- Closes the open end of a cylinder's tube, guides its rod and keeps dirt out. Datum: the tube's end face.
- Tube: 75 mm outside, M70 × 1.5 thread for the first 11 mm, a 3 mm relief, then a plain 60 mm bore.
- Rod: 40 mm, sliding at 500 mm/s, in a bush 44 mm outside and 20 mm long.
- Wiper for a groove 48 mm across and 5 mm wide.
- A rubber end-stop ring, 49 mm bore, is stretched onto the inner end, its shoulder 20 mm inside the tube.
- Loads: 2.5 kN sideways on the bush, about 10 kN outward when the piston hits the ring.
- Must unscrew with a hand tool for wiper changes.
- Grit and damp outside; 1,200 a year.

A thread alone centres poorly, and this part carries the rod's side load. So the thread only holds, and a 59.95 mm pilot beyond it sits 6 mm deep in the tube's plain bore and does the centring. Pilot, thread, bush seat and wiper groove are turned in one chucking from 6061 bar.

The bush seat opens at the inner end. Past the bush the bore is 41 mm, so the rod touches only bush and wiper. The wiper sits behind a 2 mm lip near the outer face, where grit arrives.

The thread is 8 mm long with a 3 mm relief behind it, so the 8 mm flange seats flat on the tube. A nose 50 mm across and 3 mm long holds the stop ring. Two 5 mm holes on a 60 mm circle take a pin spanner. The part is anodised against damp.

CAD program (FreeCAD, mm):

```python
"""Front cap. z runs outward from its inner end; the tube's end face is at z = 23."""

import math
import FreeCAD as App
import Part
from FreeCAD import Vector

STROKE = 150
RESERVE = 4  # free travel between each end of the stroke and its buffer
TRAVEL = STROKE + 2 * RESERVE
FIT = 0.05  # play of pilots and running fits, off the shaft
EDGE = 0.5  # lead-in of seats and broken edges
LEAD_IN = 1
FINE = 1.5  # pitch of the large threads
RELIEF = 2 * FINE  # width of their reliefs
RELIEF_UNDER = 2.3
HOUSING_L = 78
BLOCK_T = 14
TUBE_PILOT_L = 4
TUBE_AT = HOUSING_L + BLOCK_T
BUFFER_T = 18
NOSE_D, NOSE_L = 50, 3  # the buffer is stretched onto it
BUFFER_AT = TUBE_AT + TUBE_PILOT_L
TUBE_D, CAP_FACE_AT, CAP_T = 75, 388, 8
TUBE_BORE = 60
CAP_THREAD, CAP_THREAD_L = 70, 8  # M70 x 1.5
BUSH_D = 44
BUSH_L = 20
CAP_BORE, WIPER_D, WIPER_W, WIPER_LIP_D, WIPER_LIP = 41, 48, 5, 44, 2  # groove for a 40 x 48 x 5 wiper
CAP_PIN_D, CAP_PIN_L, CAP_PIN_PCD = 5, 5, 60  # for a pin spanner
PISTON_L = 70
PISTON_AT = BUFFER_AT + BUFFER_T
CAP_AT = PISTON_AT + PISTON_L + TRAVEL + BUFFER_T - NOSE_L
CAP_L = CAP_FACE_AT - CAP_AT


def barrel(d, z0, z1, x=0, y=0):
    """A round step between two heights."""
    return Part.makeCylinder(d / 2, abs(z1 - z0), Vector(x, y, min(z0, z1)))


def rims(shape, *places):
    """The circular edges at each (diameter, height)."""
    return [e for e in shape.Edges if isinstance(e.Curve, Part.Circle) and any(abs(2 * e.Curve.Radius - d) < 0.005 and (e.Curve.Center - Vector(0, 0, z)).Length < 0.005 for d, z in places)]


def polar(d, angles):
    return [(d / 2 * math.cos(math.radians(a)), d / 2 * math.sin(math.radians(a))) for a in angles]


CAP_PINS = polar(CAP_PIN_PCD, (0, 180))

flange = CAP_L - CAP_T
thread = flange - RELIEF - CAP_THREAD_L
groove = CAP_L - WIPER_LIP

cap = barrel(NOSE_D, 0, NOSE_L).multiFuse([
    barrel(TUBE_BORE - FIT, NOSE_L, thread),
    barrel(CAP_THREAD, thread, flange - RELIEF),
    barrel(CAP_THREAD - RELIEF_UNDER, thread, flange),
    barrel(TUBE_D, flange, CAP_L),
]).removeSplitter()
for tool in (
    barrel(BUSH_D, 0, BUSH_L),
    barrel(CAP_BORE, 0, CAP_L),
    barrel(WIPER_D, groove - WIPER_W, groove),
    barrel(WIPER_LIP_D, groove, CAP_L),
):
    cap = cap.cut(tool)
cap = cap.removeSplitter()
cap = cap.makeChamfer(LEAD_IN, rims(cap, (CAP_THREAD, thread), (TUBE_D, CAP_L)))
cap = cap.makeChamfer(EDGE, rims(cap, (NOSE_D, 0), (BUSH_D, 0), (TUBE_BORE - FIT, NOSE_L), (WIPER_LIP_D, CAP_L)))
for x, y in CAP_PINS:
    cap = cap.cut(barrel(CAP_PIN_D, CAP_L - CAP_PIN_L, CAP_L, x, y))

result = cap
Part.show(result)
```
